- Joins both legs of a hand-posed, bolted toy robot to its waist.
- Waist: one M4 screw on the centre line, locked to the part by nuts above and below it (7 mm across flats, 3.2 mm thick).
- Hips: two M4 screws on one side-to-side axis that crosses the waist screw's axis at right angles. Each is locked by a nut on both faces of the part.
- The legs' inner faces are 30.9 mm apart; the outer nuts fill the gap between leg and part.
- The hip nuts are turned with a flat spanner whose jaw is 12 mm wide.
- A child can force both hips the same way at once, 0.25 N m each.
- Two more per robot hang from a single M4 screw as thigh covers.
- Indoor toy; 150,000 pieces a year.

Three screws, two of them square to the third, call for a channel. It is 0.8 mm DC01, nickel plated, folded in a progressive die, which suits 150,000 a year.

The span follows from the legs: 30.9 − 2 × 3.2 = 24.5 mm over the flanges. The hip holes lie 9 mm from the web's outer face. That leaves 8.2 mm inside the web, where half the spanner's jaw needs 6 mm. All three holes are 4.2 mm, and the flanges end in full rounds, so the piece is also presentable as a thigh cover.

The width is 10 mm. With both hips forced, each half of the web twists under 0.25 N m: 3 × 250 / (10 × 0.8²) = 117 MPa in shear. Soft DC01 may take a set at that, so this is the point to test.

CAD program (CadQuery, mm):

```python
"""Hip bracket, drawn upside down: the web's outer face, on top in the robot, lies at z = 0, and the flanges point up. Y runs from side to side."""

import cadquery as cq

hole_d = 4.2
wide = 10
sheet = 0.8
bend_r = sheet
hip_span, hip_reach = 24.5, 9

# the space between the flanges, rounded to the inside of the bends
inside = (
    cq.Workplane("XY")
    .box(2 * wide, hip_span - 2 * sheet, 2 * hip_reach, centered=(True, True, False))
    .edges("|X and <Z")
    .fillet(bend_r)
    .translate((0, 0, sheet))
)

result = (
    # flanges with round ends
    cq.Workplane("XZ")
    .workplane(offset=-hip_span / 2)
    .moveTo(-wide / 2, 0)
    .lineTo(wide / 2, 0)
    .lineTo(wide / 2, hip_reach)
    .threePointArc((0, hip_reach + wide / 2), (-wide / 2, hip_reach))
    .close()
    .extrude(hip_span)
    .edges("|X and <Z")
    .fillet(bend_r + sheet)
    .cut(inside)
    # one hole in the web, and one through each flange
    .faces("<Z")
    .workplane(origin=(0, 0, 0))
    .hole(hole_d)
    .faces(">Y")
    .workplane(origin=(0, 0, hip_reach))
    .hole(hole_d)
)
```
